Four of these hold up a robot stand, so 4,000 a year. Each stands upright between a machine foot and a steel top plate.

The foot has an M8 stud 20 mm long and gives a seat 25 mm above the floor. It is anchored to the floor, as the stand would tip without anchors; the anchor's hole lies 48 mm from the stud, toward the stand's middle. The plate's underside is 590 mm above the floor and simply rests on the leg. Leg centres are 445 mm apart on a square.

Horizontal rails of 45 mm slotted profile meet each leg on two neighbouring sides. Every rail end has M8 button-head screws with 16 mm washers on its centre line, at 90, 522.5 and 567.5 mm above the floor. The rails should drop in from above with these screws already started, and be tightened afterwards with a hex key.

In an emergency stop the robot tilts the stand with about 1,200 N m at floor level, in any direction; the whole cell weighs about 90 kg with its load. Users will want to hang their own accessories on the legs.

Tilting across the diagonal loads one leg by about 1,200 / 0.63 = 1.9 kN on top of a quarter of the weight, which is little for any aluminium section. The opposite leg is pulled up by the same 1.9 kN less its quarter of the weight, 0.2 kN, so by about 1.7 kN. Its floor anchor must hold this: by weight alone the stand would tip at about 90 x 9.81 x 0.2225 = 196 N m. As the anchor stands 48 mm beside the stud, the pull also bends the joint between foot and leg, with up to 1,700 x 0.048 = 82 N m. Over the edge of the foot's seat, 12 mm from the stud's middle, this adds 82 / 0.012 = 6.8 kN to the stud's 1.7 kN, and 8,500 / 36.6 = 232 N/mm² asks for a stud of class 8.8. If the joint gives, the foot levers on its inner edge, 17 mm beyond the anchor, which then sees up to 1,700 x 65 / 17 = 6.5 kN. The anchor must be chosen for that, and the foot's maker must still confirm that its plate bears the pull. As the plate only rests on the leg, the pull comes in through the four upper rail screws, by friction: 0.43 kN each, which at a friction of 0.15 takes 2.8 kN of clamping, well within what a tightened M8 gives. Ease of assembly decides instead.

A standard 45 mm profile with 10 mm slots in 6063-T6 fits the rails, and its free slots take the user's accessories. It is sawn to 565 mm, the distance from foot to plate. The core at the lower end is tapped M8, 24 mm deep, for the foot's stud. The upper end stays plain, since the plate only rests there.

The rails' screw heads slide down inside the slots, where no key could reach them from the rail's side. So 7 mm holes go through the core from the opposite slot, in both directions, at 65, 497.5 and 542.5 mm from the lower end. A hex key passes through and tightens each screw. The holes are small and lie on the section's neutral middle, so they cost almost no stiffness.

The part in build123d (millimetres):

```python
"""Leg, upright, with its lower end on z = 0, which is 25 above the floor."""

from typing import NamedTuple
from build123d import *

PITCH = {2: 0.4, 3: 0.5, 4: 0.7, 5: 0.8, 6: 1, 8: 1.25}
STAND_TOP = 600
STAND_PLATE = 10
PROFILE, PROFILE_CORE, SLOT, SLOT_LIP, SLOT_WIDTH, SLOT_DEPTH = 45, 6.8, 10, 4.5, 20, 13.5  # 45 series, slot 10
FOOT_HEIGHT, LOWER_RAIL_Z, KEY_HOLE = 25, 90, 7
TOP_RAIL_Z = STAND_TOP - STAND_PLATE - PROFILE
LEG_LENGTH = STAND_TOP - STAND_PLATE - FOOT_HEIGHT
FLIP = Rot(180, 0, 0)


def section(*corners):
    """Half section of a round piece through its corners (r, z); a third number chamfers that corner."""
    points = []
    for before, here, after in zip(corners[-1:] + corners[:-1], corners, corners[1:] + corners[:1]):
        corner = Vector(here[:2])
        points += [corner + (Vector(other[:2]) - corner).normalized() * here[2] for other in (before, after)] if here[2:] else [corner]
    with BuildSketch(Plane.XZ) as half:
        with BuildLine():
            Polyline(points, close=True)
        make_face()
    return half.sketch


def around(r, z, angles):
    return [Rot(0, 0, angle) * Pos(r, 0, z) for angle in angles]


def radial(r, z, angles):
    return [at * Rot(0, 90, 0) for at in around(r, z, angles)]


class Holes(NamedTuple):
    """Like holes, each going down the z axis of its place. A tapped hole is drawn at the thread's diameter, with its drilled end below."""

    name: str
    places: list
    d: float
    depth: float
    pitch: float = 0  # tapped
    reamed: bool = False
    through: bool = False
    sink: float = 0  # countersink's diameter
    flat: bool = False  # a counterbore

    @property
    def drill(self):
        return round(self.d - self.pitch - (0.2 if self.d <= 13 else 0.5) * self.reamed + 0.001, 1)

    @property
    def drilled(self):
        return self.depth + (0 if self.through else 3 * self.pitch + self.reamed)


def tapped(name, places, d, depth, through=False, pitch=None):
    return Holes(name, places, d, depth, pitch or PITCH[d], through=through)


def cut(*patterns):
    """Takes hole patterns out of the part in hand."""
    for holes in patterns:
        r, core, lead = holes.d / 2, holes.drill / 2, 0.4
        mouth = [(0, lead), (holes.sink / 2 + lead, lead), (r, r - holes.sink / 2)] if holes.sink else [(0, lead), (r, lead)]
        depth = holes.drilled if holes.reamed else holes.depth
        end = [(0, -depth)] if holes.through or holes.flat else [(core, -depth), (core, -holes.drilled), (0, -holes.drilled - 0.6 * core)]
        corners = list(dict.fromkeys(mouth + [(r, -depth)] + end))
        tool = Solid.revolve(section(*corners).face(), 360, Axis.Z)
        add([at * tool for at in holes.places], mode=Mode.SUBTRACT)


def arm_seams(length):
    """The places of a bar's two ends; the bar runs along z from 0 to its length."""
    return Location(), Pos(0, 0, length) * FLIP


def profile_section(cells):
    """Slotted profile, one or two cells high along y."""
    half, centres = PROFILE / 2, [(0, (k - (cells - 1) / 2) * PROFILE) for k in range(cells)]
    slot = [(half + 1, SLOT / 2), (half - SLOT_LIP, SLOT / 2), (half - SLOT_LIP, SLOT_WIDTH / 2), (half - SLOT_DEPTH + 4, SLOT_WIDTH / 2), (half - SLOT_DEPTH, SLOT_WIDTH / 2 - 4)]
    slots = [Pos(centre) * Rot(0, 0, angle) for centre in centres for angle in (0, 180)] + [Pos(centres[-1]) * Rot(0, 0, 90), Pos(centres[0]) * Rot(0, 0, 270)]
    with BuildSketch() as outline:
        RectangleRounded(PROFILE, cells * PROFILE, 3)
        with Locations(slots):
            Polygon(*slot, *[(x, -y) for x, y in slot[::-1]], align=None, mode=Mode.SUBTRACT)
        with Locations(centres):
            Circle(PROFILE_CORE / 2, mode=Mode.SUBTRACT)
        with GridLocations(PROFILE - 12.5, cells * PROFILE - 12.5, 2, 2):
            Rectangle(6.5, 6.5, mode=Mode.SUBTRACT)
        if cells == 2:
            Polygon((6, -13.5), (19, -7), (19, 7), (6, 13.5), (-6, 13.5), (-19, 7), (-19, -7), (-6, -13.5), align=None, mode=Mode.SUBTRACT)
    return outline.sketch


def core_places(cells, length):
    return [seam * Pos(0, (k - (cells - 1) / 2) * PROFILE) * FLIP for seam in arm_seams(length) for k in range(cells)]


def profile_holes(cells, length, ends=2):
    return tapped("core", core_places(cells, length)[:cells * ends], 8, 24, True)


def profile(cells, length, ends=2, *more):
    with BuildPart() as bar:
        extrude(profile_section(cells), length)
        cut(profile_holes(cells, length, ends), *more)
    return bar.part


KEY_HOLES = Holes("ways for the key to the rail screws", [at for z in (LOWER_RAIL_Z, TOP_RAIL_Z - PROFILE / 2, TOP_RAIL_Z + PROFILE / 2)
                                                          for at in radial(PROFILE / 2 - SLOT_DEPTH, z - FOOT_HEIGHT, (0, 90))], KEY_HOLE, PROFILE - 2 * SLOT_DEPTH + 1, through=True)

result = profile(1, LEG_LENGTH, 1, KEY_HOLES)
```
